A spring balancer takes weight off a robot's lower arm, and this part is its outer body. Datum is the centre of the upper eye. The cast head that carries this eye ends 88 mm below it. The lower flange, which holds the end cover, has its ledge at 696 mm. Head and flange will be machined to suit the part. Inside, a spring of 166 mm outside diameter works, and a piston with a PTFE strip of 169.5 mm slides over about 300 mm. The springs pull the two ends apart with 4.8 to 12.8 kN, changing at every stroke, three shifts a day. The joints must bear that for the robot's life. The arm's flank passes 122 mm from the centreline. 600 a year.

The piston sets the bore: 170 mm leaves its strip 0.25 mm all round and the spring 2 mm. S355 cylinder tube comes with a bore fit to slide in, so I saw it to 608 mm and leave the inside alone.

With a 5 mm wall the outside is 180 mm, which stays 32 mm off the arm. The section of 2,750 mm² sees only 12,800 / 2,750 = 4.7 MPa, so the welds matter more than the tube.

At the head, the end is turned to a 30° bevel with a 1 mm root face. With the same bevel on the head this makes a 60° V, which can be welded right through, and no unfused gap is left at the root to start a crack. The lower end stays square and sits in the flange's counterbore, with a fillet weld round it. The welded body is painted.

The part in build123d (millimetres):

```python
"""Balancer barrel."""

import math
from build123d import *

def top(z, at=(0, 0)):
    return Plane((*at, z), (1, 0, 0), (0, 0, 1))


WELD_BEVEL = 30
ROOT_FACE = 1
BARREL_D, BARREL_WALL, BARREL_Z = 180, 5, (-88, -696)
BARREL_TUBE = (BARREL_D, BARREL_WALL)


def rounded(points, radius=0):
    with BuildSketch() as outline:
        area = sum(a[0] * b[1] - a[1] * b[0] for a, b in zip(points, (*points[1:], points[0])))
        Polygon(*(points if area > 0 else points[::-1]), align=None)
        if radius:
            fillet(outline.vertices(), radius)
    return outline.sketch


def spun(points, face=Plane.XY, radius=0):
    """A body of revolution about the face's normal from points (radius, height); corners off the axis may be rounded."""
    with BuildPart() as body:
        with BuildSketch(Plane.XZ) as half:
            add(rounded(points))
            if radius:
                fillet([v for v in half.vertices() if v.X > 0], radius)
        revolve(axis=Axis.Z)
    return face.location * body.part


def round_tube(tube, z0, z1):
    with BuildPart() as length:
        with BuildSketch(top(z0)):
            Circle(tube[0] / 2)
            Circle(tube[0] / 2 - tube[1], mode=Mode.SUBTRACT)
        extrude(amount=z1 - z0)
    return length.part


def tube_bevel(tube, end):
    """What is turned off a tube's end for its butt weld."""
    r, width = tube[0] / 2, tube[1] - ROOT_FACE
    return spun(((r - width, 0), (r, 0), (r, -width * math.tan(math.radians(WELD_BEVEL)))), end)


with BuildPart() as barrel:
    add(round_tube(BARREL_TUBE, *BARREL_Z[::-1]))
    add(tube_bevel(BARREL_TUBE, top(BARREL_Z[0])), mode=Mode.SUBTRACT)

result = barrel.part
```
